Please design the spring that keeps a cabinet heater latched on its rail. It stands on the rail's top edge and pushes the heater's clip upward, so that a catch below stays engaged.

The clip is 41 mm wide and has a slot, 1.9 mm from front to back, that is open at both sides and below. The slot's wall away from the heater can be staked under the wire, to hold the spring while the heater is off the rail. The slot's roof is 13.6 mm above the rail's edge when latched. The rail runs on freely to both sides; keep within 40 mm of the middle.

The heater weighs 13.2 N, and the spring must lift with at least twice that. To unlatch, the user pushes the heater down 1.3 mm, with no more than 60 N by hand. A stop ends the travel at 2 mm. The cabinet sees −40 to +70 °C, and damp. 20,000 a year.

The slot allows a wire of 1.8 mm, and damp suggests stainless, so this is 301 spring wire, bent on a wire former. Inside radii are 2.7 mm, or 1.5 times the wire.

Stiffness is the problem. Two plain arms, held fast under the roof and standing on the rail 33 mm out from the middle, would give about 36 N/mm each (3EI over lever squared times length). Unlatching would then add over 90 N. So the middle of the wire runs in two deep loops under the roof. They bend along with the arms and bring the pair down to an estimated 17 N/mm, which a test must confirm.

Fitted with 1.9 mm of preload, it lifts with 32 N. At 1.3 mm more it pushes with 54 N, of which the heater's weight supplies 13, so the hand adds 41 N. At the 2 mm stop, each foot carries 33 N on an 18.8 mm lever: 33 × 18.8 / 0.573 mm³ = 1,080 MPa, which spring-hard wire stands.

The feet turn up, so they slide on the rail's edge.

The clip is staked under the wire's two shoulders, 14.4 mm to either side of the middle. This keeps the spring in the slot off the rail, and leaves the loops free to bend.

The model, in CadQuery:

```python
"""Clip spring."""

from math import cos, radians, sin
import cadquery as cq

RAIL = 35.2
HOOK_ROOF = 31
SPRING_D = 1.8
SPRING_R = 3.6
HUMP = 1.5
HUMP_ANGLE = 90
ARM_ANGLE = 35
TOE_ANGLE = 10
SPRING_ARM = (HOOK_ROOF - SPRING_D - RAIL / 2 - 2 * SPRING_R * (1 - cos(radians(ARM_ANGLE)))) / sin(radians(ARM_ANGLE))


def clip_spring_path():
    """The wire's middle line, its two shoulders under the slot's roof and its feet on the rail's edge.

    Heights count from the rail's middle. It is drawn with 13.4 mm between edge and roof, 0.2 mm less than when latched;
    free, the feet stand 2.1 mm lower than drawn.
    """
    top = HOOK_ROOF - SPRING_D / 2
    heading = radians(-HUMP_ANGLE)
    y = SPRING_R * sin(radians(HUMP_ANGLE))
    z = top - SPRING_R * (1 - cos(radians(HUMP_ANGLE)))
    half = [(y, z)]
    for length, turn in ((HUMP, 2 * HUMP_ANGLE), (HUMP, -HUMP_ANGLE - ARM_ANGLE), (SPRING_ARM, ARM_ANGLE + TOE_ANGLE)):
        y += length * cos(heading)
        z += length * sin(heading)
        half.append((y, z))
        r = SPRING_R if turn > 0 else -SPRING_R
        end = heading + radians(turn)
        y += r * (sin(end) - sin(heading))
        z += r * (cos(heading) - cos(end))
        half.append((y, z))
        heading = end
    half.append((y + cos(heading), z + sin(heading)))

    # straight pieces and arcs take turns from toe to toe
    points = [(-y, z) for y, z in reversed(half)] + half
    path = cq.Workplane("YZ").moveTo(*points[0]).lineTo(*points[1])
    for arc_end, line_end in zip(points[2::2], points[3::2]):
        path = path.tangentArcPoint(arc_end, relative=False).lineTo(*line_end)
    return path.wire()


path = clip_spring_path()
d = SPRING_D

start = path.val().startPoint()
direction = path.val().tangentAt(0)

result = (
    cq.Workplane(cq.Plane(origin=start, xDir=(1, 0, 0), normal=direction))
    .circle(d / 2)
    .sweep(path)
)
```
